An infrared distance sensor looks forward through the front wall of a cleaning robot. It needs a window that passes its light, keeps out dust and splashes, and hides the sensor from view.

Datum: the centre of the seat's floor, forward positive. The seat is a pocket in a flat wall, 56.4 × 16.4 mm with 3 mm corners and about 0.3 mm deep. Its opening measures 42 × 11 mm and is centred 1 mm higher. Behind it, 2.3 mm from the seat's floor, are the sender and receiver, 10 mm left and right of centre and 1.5 mm above it.

A moving bumper passes in front, with its own larger opening. Nothing may reach more than 5.5 mm forward. The window itself takes no impact, but is wiped clean by hand.

The robot's volume is 50,000 a year, with one window each.

Light comes first here. Dark polycarbonate that is clear in the infrared lets the sensor see and hides it from people. Uncoated, it scratches easily, so it must be wiped with a soft, damp cloth. A polished injection mould gives both faces the smoothness that they need.

The plate is 56.2 × 16.2 mm with 2.9 mm corners, so it drops into the seat with 0.1 mm to spare on each side. It overlaps the opening by about 7 mm at either end and 1.6 mm at the top, its narrowest edge, which leaves a closed border for adhesive. No screws or clips then interrupt the seal.

It is 1.6 mm thick and flat over both optical paths, standing about 1.3 mm proud of the wall. Its front lies 1.6 mm from the seat's floor, clear of the bumper's limit. A strip of soft foam on its back, upright in the middle of the opening, parts the sender from the receiver. A rib moulded on the front can't: it is as clear in the infrared as the plate, and stray light crosses in the 2.3 mm gap behind. The foam is blackened with carbon, which stops infrared as well as visible light. The strip is 4 mm wide, 10 mm high and 3 mm thick, so that the sensor squeezes it to 2.3 mm. Light that bounces once inside the plate moves at most 2.6 mm sideways, so it can't pass the strip. It is cut from self-adhesive sheet and stuck on before the window is glued in; the program draws the moulding alone. The gate sits at one end, away from the light paths.

The part in FreeCAD (millimetres):

```python
"""Sensor window, drawn where it sits in the robot: forward is -y, up is +z, and the centre of the seat's floor lies at (0, -158.3, 39)."""

import FreeCAD as App
import Part
from FreeCAD import Vector

WINDOW_Z = 39
FACE_Y = -159

window = Part.makeBox(56.2, 0.7 + 0.9, 16.2, Vector(-56.2 / 2, FACE_Y - 0.9, WINDOW_Z - 16.2 / 2))
window = window.makeFillet(2.9, [e for e in window.Edges if e.BoundBox.YLength > 1])
# a foam strip, 4 wide, 10 high and 3 thick, is stuck on the back, its middle at z = WINDOW_Z + 1; it parts the sender from the receiver

result = window
Part.show(result)
```
